This is the fixed bed of a small lead screw slide, screwed from above to a flat host plate with four M3 screws, placed to suit. Heights are from the level of the rail's seat, lengths from mid-span.

- Guide rail: 9 mm wide, 280 long, twelve M3 screws at 24 pitch, centred.
- Two upright plates, 30 wide, 6 and 7 thick: inner faces 283 apart, feet at rail level. Each takes two M2.5 screws from below, 13 apart, with a 2.5 mm dowel between them, all 2.75 beyond the inner face.
- A 20 mm wide ball block passes 2 above the level, a 30 mm wide carriage 9 above.
- At the thicker plate, two 4.5 mm screw heads, 11.5 either side of centre and 4 up, must withdraw 9 mm inward.
- Load: 25 N down anywhere. Bending at most 0.05 mm if the host bears only at its screws.
- 2,000 a year, used dry and indoors.

A constant channel section suits extrusion in 6063, so milling is left for the seats, the holes and one pair of reliefs. The floor is 6.5 mm thick. Walls 1.5 thick and 14 high from the underside stay 0.5 below the carriage and carry most of the stiffness: with host screws 212 apart, 25 N bends the base about 0.04 mm.

The rail's groove and both plate steps are cut to one level, 5.5 above the underside, so rail and plates share a reference. The groove is 9.05 wide, and the rail is pushed against one side. The wall ends form the shoulders that set the plates 283 apart.

Counterbores sink the host screws 3.3 deep, under the passing block, and the plate screws 2.7 deep, so the underside stays flat. The dowel holes are 2.48 for a press fit. A 0.5 deep relief inside each wall lets the two motor screws out, since their heads reach 13.75 from the centre and the walls begin at 13.5.

The model, in CadQuery:

```python
"""Base. The underside lies on z = 0 and the rail's seat on z = 5.5; X runs from mid-span toward the thicker plate."""

import cadquery as cq

COUNTERBORE = {2: 4.4, 2.5: 4.7, 3: 6}
CLEARANCE = {2: 2.4, 2.5: 2.7, 3: 3.4}
LEAD_IN = 0.3
SPAN = 283
WIDTH = 30
WALL, WALL_H = 1.5, 14
FLOOR = 6.5
FLOOR_R = 0.5
SEAT_Z = 5.5  # the rail's groove and the steps for both plates share this level
GROOVE_W = 9.05  # takes a size 9 rail, which is pushed against its near side
HEAD_ROOM, HEAD_ROOM_H, HEAD_ROOM_L, HEAD_ROOM_R = 0.5, 3, 9, 6  # inside each wall, lets the lower motor screws out
MOUNT_X, MOUNT_Y = 106, 9.5
MOUNT_SINK = 3.3
AXIS_Z = 21
END_T = 6
PLATE_T = 7
BASE_X0, BASE_X1 = -SPAN / 2 - END_T, SPAN / 2 + PLATE_T
FOOT_IN, FOOT_Y = 2.75, 6.5  # two M2.5 from below and a dowel between them, from the inner face
FOOT_SINK = 2.7
FOOT_HOLE_D, FOOT_SINK_D = 2.9, 4.8
DOWEL_D = 2.5
DOWEL_GRIP = 0.02
RAIL_W = 9
RAIL_HOLES, RAIL_PITCH = 12, 24  # drilled to order for twelve screws over the span; a stock rail has a pitch of 20
TIE_PITCH = 23
UP = (True, True, False)
BESIDE = (True, False, False)


def rectangle_points(dx, dy):
    return [(i * dx / 2, j * dy / 2) for i, j in ((1, 1), (-1, 1), (-1, -1), (1, -1))]


RAIL_XS = [(k - (RAIL_HOLES - 1) / 2) * RAIL_PITCH for k in range(RAIL_HOLES)]
MOUNT_POINTS = rectangle_points(2 * MOUNT_X, 2 * MOUNT_Y)
FOOT_POINTS = rectangle_points(SPAN + 2 * FOOT_IN, 2 * FOOT_Y)
DOWEL_POINTS = [(side * (SPAN / 2 + FOOT_IN), 0) for side in (-1, 1)]

section = [
    (-WIDTH / 2, 0),
    (WIDTH / 2, 0),
    (WIDTH / 2, WALL_H),
    (WIDTH / 2 - WALL, WALL_H),
    (WIDTH / 2 - WALL, FLOOR),
    (-WIDTH / 2 + WALL, FLOOR),
    (-WIDTH / 2 + WALL, WALL_H),
    (-WIDTH / 2, WALL_H),
]

groove = cq.Workplane("XY", origin=(0, -RAIL_W / 2, SEAT_Z)).box(SPAN, GROOVE_W, WALL_H, centered=BESIDE)
steps = (
    cq.Workplane("XY", origin=(0, 0, SEAT_Z))
    .pushPoints([(side * (SPAN / 2 + PLATE_T), 0) for side in (-1, 1)])
    .box(2 * PLATE_T, WIDTH, WALL_H, centered=UP)
)
head_room = (
    cq.Workplane("XY", origin=(SPAN / 2, 0, AXIS_Z - TIE_PITCH / 2))
    .box(2 * (HEAD_ROOM_L + HEAD_ROOM_R), WIDTH - 2 * (WALL - HEAD_ROOM), HEAD_ROOM_H)
    .edges("|Z")
    .fillet(HEAD_ROOM_R)
)

seat = cq.Workplane("XY", origin=(0, 0, SEAT_Z))
floor = cq.Workplane("XY", origin=(0, 0, FLOOR))
underside = cq.Workplane(cq.Plane(origin=(0, 0, 0), xDir=(1, 0, 0), normal=(0, 0, -1)))

base = (
    cq.Workplane("YZ", origin=(BASE_X0, 0, 0))
    .polyline(section)
    .close()
    .extrude(BASE_X1 - BASE_X0)
    .edges("|X")
    .edges(">>Z[1]")
    .fillet(FLOOR_R)
)
base = (
    base.edges("|X")
    .edges("<Z or >Z")
    .fillet(LEAD_IN)
    .cut(groove)
    .cut(steps)
    .cut(head_room)
    .copyWorkplane(seat)
    .pushPoints([(x, 0) for x in RAIL_XS])
    .hole(3)
    .copyWorkplane(seat)
    .pushPoints(DOWEL_POINTS)
    .hole(DOWEL_D - DOWEL_GRIP)
    .copyWorkplane(floor)
    .pushPoints(MOUNT_POINTS)
    .cboreHole(CLEARANCE[3], COUNTERBORE[3], MOUNT_SINK)
    .copyWorkplane(underside)
    .pushPoints(FOOT_POINTS)
    .cboreHole(FOOT_HOLE_D, FOOT_SINK_D, FOOT_SINK)
)

result = base
```
